Sheets like this one make up the 8 mm long armature core of a four-pole tachogenerator, 48,000 sheets a year. Around the common axis, the core is bonded on a 10.94 mm hub and turns at up to 3000 rpm inside magnets of 31 mm bore, which give 0.043 mWb a pole over about 66° each. It carries 21 coils of 100 turns of 0.12 mm wire, two coil sides to a slot, joined to a commutator of 21 bars; the slots' walls get a 0.2 mm insulating coat, and the wire is wound in from outside.

The flux in the core alternates as it turns, so the core is split into thin insulated sheets: 0.5 mm electrical steel M400-50A, stamped, sixteen to a stack.

The outside is 30 mm, which leaves 0.5 mm of air to the magnets, and the bore is 11 mm for a bonded fit. With 21 coils and two sides a slot, there are 21 slots.

Teeth are 1.5 mm wide with parallel sides. About 3.9 of them face a pole, so 0.043 mWb gives 0.043 / (3.9 × 1.5 × 8) × 1000 = 0.92 T, far from saturation; the signal stays in proportion to speed. Each slot runs from 9 to 13.8 mm radius and has about 9 mm², where 200 wires hold 2.3 mm² of copper. The mouth is 1 mm wide, or 0.6 mm once coated, which still passes the wire easily.

CAD program (FreeCAD, mm):

```python
"""Tacho lamination."""

import math
import FreeCAD as App
import Part
from FreeCAD import Vector

SLOTS = 21
PITCH = 360 / SLOTS
SHEET_T, SLOT_CORNER = 0.5, 0.3
TACHO_STACK = dict(d=30, bore=11, tooth=1.5, root=9, top=13.8, neck=14.2, mouth=1)


def slot_side(stack, x):
    """Half the width of a slot at x from the axis, between teeth with parallel sides."""
    half = math.radians(PITCH / 2)
    return x * math.tan(half) - stack["tooth"] / 2 / math.cos(half)


def both_sides(half):
    return [(x, -y) for x, y in half] + half[::-1]


def slot_outline(stack):
    root, top, neck, mouth = stack["root"], stack["top"], stack["neck"], stack["mouth"]
    return both_sides([(root, slot_side(stack, root)), (top, slot_side(stack, top)),
                       (neck, mouth / 2), (stack["d"] / 2 + SHEET_T, mouth / 2)])


def make_slot(stack):
    points = [Vector(x, y, 0) for x, y in slot_outline(stack)]
    outline = Part.makePolygon(points + points[:1])
    slot = Part.Face(outline).extrude(Vector(0, 0, SHEET_T))
    corners = [e for e in slot.Edges
               if e.BoundBox.ZLength > SHEET_T / 2 and e.CenterOfMass.x < stack["top"] + 0.01]
    return slot.makeFillet(SLOT_CORNER, corners)


def make_lamination(stack):
    disc = Part.makeCylinder(stack["d"] / 2, SHEET_T)
    bore = Part.makeCylinder(stack["bore"] / 2, SHEET_T)
    slot = make_slot(stack)
    slots = [slot.rotated(Vector(0, 0, 0), Vector(0, 0, 1), i * PITCH) for i in range(SLOTS)]
    return disc.cut([bore] + slots)


lamination = make_lamination(TACHO_STACK)

result = lamination
Part.show(result)
```
